Sheet metal slides over the top of this cap at 30.2 mm, while a wheel rolls it through an opening in the middle. All heights are from the die's underside, with x along the axle.

The die body is 47.6 mm across, with a shoulder at 20 and a 44 mm nose up to 22.2, the axle's height. The cap sits on that nose and must end at 30.0. The wheel is 22.4 mm across, 16 on its small land, and needs 21.2 mm along x with its washers. Half of each 12 mm bearing cup, x 9.9 to 17.9 on both sides, lies in the cap. The wheel's 8 mm journals run on to x ±19.7, with snap rings 8.8 mm across at ±18.5, and must turn free. Four M3 screws come from below at x ±15, y ±9.5 and reach 28.5. A 2 mm spring pin at 13.2, 14.8 stands up to 25.2.

The rolling force presses the wheel down, away from the cap, so it has to hold the cups and the wheel in, and back part of each washer against 1 kN along x. One per die, 300 dies a year.

Height is short: from axle to top face there are 7.8 mm, and a half seat of 11.98 mm leaves 1.8 mm above each cup. That is enough because the cap carries no rolling force.

I make it in H13, turned on both sides, milled and tapped, then hardened to 52 HRC and ground. The window, 21.2 by 26 mm with sharp corners, is wire-cut after hardening; it goes right through, so the wire can be threaded.

A 44.02 mm recess centres the cap with 0.02 mm of play. The rim stops 0.1 mm above the shoulder, so the cap seats on the nose at the axle's height, where the cups need it.

The M3 threads run right through, and the screws engage 6.3 mm. They end 1.5 mm under the top, clear of the sheet. The upper edge is chamfered 2.5 mm wide and 1.5 mm high, so a sagging sheet edge rides up instead of catching. The off-centre pin hole fixes which way round the cap goes.

The model, in CadQuery:

```python
"""Die cap, top up; z = 0 is the die body's shoulder, 20 mm above the die's underside."""

import cadquery as cq

WHEEL_W = 19
BEARING_L = 8
CUP_GAP = 0.4  # between wheel and cup, so that a worn washer puts no thrust on the cup
WASHER_T = 1
END_PLAY = 0.2
CAP_T, EDGE, SEAM = 10, 0.2, 0.1
NOSE_D = 44
NOSE_PLAY = 0.02
SEAT_D = 11.98
MOUTH_D = 11  # the cross bore outside the seats; its step is the cups' shoulder
POCKET_W = WHEEL_W + 2 * WASHER_T + END_PLAY
SCREW_D = 3
SCREW_X = 30
DIE_SCREW_Y = 19
PIN_ROOM = 1
DOWEL_OUT = 3
DOWEL_AT, DOWEL_FREE = (13.2, -14.8), 2.5  # it lets the cap go on one way only
DIE_D, DIE_H = 47.6, 30  # turret die B: 30.2 high over the wheel's small land
DIE_AXLE_DOWN, DIE_WINDOW_L = 7.8, 26
DIE_CHAMFER_W, DIE_CHAMFER_H = 2.5, 1.5
CUP_AT = WHEEL_W / 2 + CUP_GAP
SEAT_L = 2 * (CUP_AT + BEARING_L)
BASE_H = DIE_H - CAP_T
LOWER_AXLE_Z = DIE_H - DIE_AXLE_DOWN


def cap_rooms():
    """What the cap loses, from the axle's height with z down into the body: the recess for the nose, half seats, cross bore and dowel hole."""
    nose = cq.Workplane("XY").circle((NOSE_D + NOSE_PLAY) / 2).extrude(CAP_T)
    seats = cq.Workplane("YZ").circle(SEAT_D / 2).extrude(SEAT_L / 2, both=True)
    mouths = cq.Workplane("YZ").circle(MOUTH_D / 2).extrude(NOSE_D, both=True)
    dowel = (
        cq.Workplane("XY")
        .moveTo(*DOWEL_AT)
        .circle(DOWEL_FREE / 2)
        .extrude(-(DOWEL_OUT + PIN_ROOM))
    )
    return nose.union(seats).union(mouths).union(dowel)


rooms = (
    cap_rooms()
    .rotate((0, 0, 0), (1, 0, 0), 180)
    .translate((0, 0, LOWER_AXLE_Z - BASE_H))
)

cap = (
    cq.Workplane("XZ")
    .polyline([
        (0, SEAM),
        (DIE_D / 2 - EDGE, SEAM),
        (DIE_D / 2, SEAM + EDGE),
        (DIE_D / 2, CAP_T - DIE_CHAMFER_H),
        (DIE_D / 2 - DIE_CHAMFER_W, CAP_T),
        (0, CAP_T),
    ])
    .close()
    .revolve(360, (0, 0), (0, 1))
)
pocket = cq.Workplane("XY").rect(POCKET_W, DIE_WINDOW_L).extrude(CAP_T)
screws = (
    cq.Workplane("XY")
    .rarray(SCREW_X, DIE_SCREW_Y, 2, 2)
    .circle(SCREW_D / 2)
    .extrude(CAP_T)
)

result = cap.cut(pocket).cut(screws).cut(rooms)
```
